Fingers, spatter and dust must be kept off the rolls of a wire feed unit on a robot arm. The unit is mounted on the side of a sheet metal case. Measured from the point on that side level with the wire and in line with the rolls, the unit reaches 55 mm forward and back, 41 mm down, 51 mm up and 40 mm out. The wire runs 28 mm out from the case in 16 mm tubes that stick out at both ends, 96 mm forward and 150 mm back. Two M4 stand-offs can be placed on the case, 66 mm forward and 69 mm up, and 98 mm back and 26 mm down. A floor plate lies 66 mm below the wire, with M6 nuts on it. Operators open the cover to thread wire, and 300 are made a year.

The cover has to come off sideways without the wire being cut or the tubes undone. So it is a five-sided tray, open toward the case, with a slot in each end wall that runs in from the open edge. The slots are 22 mm wide, 3 mm clear of the 16 mm tubes on each side, and have rounded ends.

The cover alone can't keep fingers, spatter and dust out: between tube and case each slot leaves 22 by 20 mm open, and the rolls are only 82 mm behind the front one, where ISO 13857 asks for 120 mm. So I ask the case's designer for a guard plate behind each slot, the same at both ends: 1.5 mm steel, 40 mm high and 45 mm out from the case, which overlaps the slot by at least 6 mm. It is slipped over the tube by a 17 mm hole before the wire conduits are connected, and leaves 0.5 mm round the tube. It stands 2 mm inside the end wall on a foot bent 15 mm inward, held by one M4 screw in a clinch nut in the case. The screw sits 15 mm above the wire in front and 15 mm below it at the back, so that the tube isn't in the driver's way. The plates stay on the case when the cover slides off, and the feeder mustn't run without plates and cover.

It is 210 mm long, 128 mm high and 62 mm deep, and leaves about 20 mm in front of the unit. The lower edge stands 21 mm above the floor plate, so the nuts there stay reachable.

I use 1.5 mm DC01, laser cut and bent. The four flanges make the sheet stiff enough to need only two screws, in 4.5 mm holes at opposite corners. The corners have reliefs and a gap of 0.4 mm, which lets the flanges fold without touching and needs no welding.

CAD program (CadQuery, mm):

```python
"""Feeder shroud. The brief's point on the side of the case is at (-2, -110, 205); -Y is forward, +Z up and -X out from the case."""

import cadquery as cq

CLEAR = {3: 3.4, 4: 4.5, 5: 5.5, 6: 6.6, 8: 9, 10: 11, 12: 13.5, 16: 18}

TOP_PAD = 98
RISER_T = 3
RAIL_H = 24
RAIL_LOW = TOP_PAD + RISER_T
SPACER_H = 12
FEEDER_X = (-2, 68)
FEEDER_T = 1.5
FEEDER_FAR = -64
FEEDER_FLOOR = RAIL_LOW + RAIL_H + SPACER_H
FEEDER_LOW = FEEDER_FLOOR + 2
WIRE_X = -30
WIRE_Z = 205
SHROUD_Y, SHROUD_TOP = (-192, 18), 288


def channel(plane, middle, half, web, tips, t):
    """A U section, by its outside sizes: the web's outer face at one level, the tips of its legs at another."""
    bend = web + 2 * t
    return (
        cq.Workplane(plane, origin=middle)
        .moveTo(tips, half)
        .lineTo(bend, half)
        .tangentArcPoint((web, half - 2 * t), relative=False)
        .lineTo(web, 2 * t - half)
        .tangentArcPoint((bend, -half), relative=False)
        .lineTo(tips, -half)
        .lineTo(tips, t - half)
        .lineTo(bend, t - half)
        .tangentArcPoint((web + t, 2 * t - half), relative=False)
        .lineTo(web + t, half - 2 * t)
        .tangentArcPoint((bend, half - t), relative=False)
        .lineTo(tips, half - t)
        .close()
    )


def tray_walls(u, v, web, tips, t):
    """A tray that opens along X: a web with four flanges, and a relief and a small gap at each corner."""
    width, height = u[1] - u[0], v[1] - v[0]
    y, z = sum(u) / 2, sum(v) / 2
    relief = 2 * t + 0.5
    upright = channel("XY", (0, y, z), width / 2, web, tips, t).extrude(height / 2 - relief, both=True)
    level = channel("XZ", (0, y, z), height / 2, web, tips, t).extrude(width / 2 - relief, both=True)

    start = web + 3 * t
    flanges = cq.Workplane("YZ", origin=(start, y, z))
    ends = flanges.rarray(width - t, 1, 2, 1).rect(t, height).extrude(tips - start)
    sides = flanges.rarray(1, height - t, 1, 2).rect(width - 2 * (t + 0.4), t).extrude(tips - start)
    return upright.union(level).union(ends).union(sides)


SHROUD_PILLARS = [(SHROUD_Y[0] + 16, SHROUD_TOP - 14), (SHROUD_Y[1] - 30, FEEDER_LOW + 40)]

shroud = tray_walls(SHROUD_Y, (FEEDER_LOW + 21, SHROUD_TOP), FEEDER_FAR, FEEDER_X[0], FEEDER_T)

# the slots for the tubes; guard plates on the case close them, 2 mm inside the end walls
slots = (
    cq.Workplane("XY")
    .box(5 - (WIRE_X - 11), SHROUD_Y[1] - SHROUD_Y[0], 22, centered=False)
    .edges("<X and |Y")
    .fillet(10)
    .translate((WIRE_X - 11, SHROUD_Y[0], WIRE_Z - 11))
)

holes = (
    cq.Workplane("YZ", origin=(FEEDER_FAR, 0, 0))
    .pushPoints(SHROUD_PILLARS)
    .circle(CLEAR[4] / 2)
    .extrude(FEEDER_T)
)

result = shroud.cut(slots).cut(holes)
```
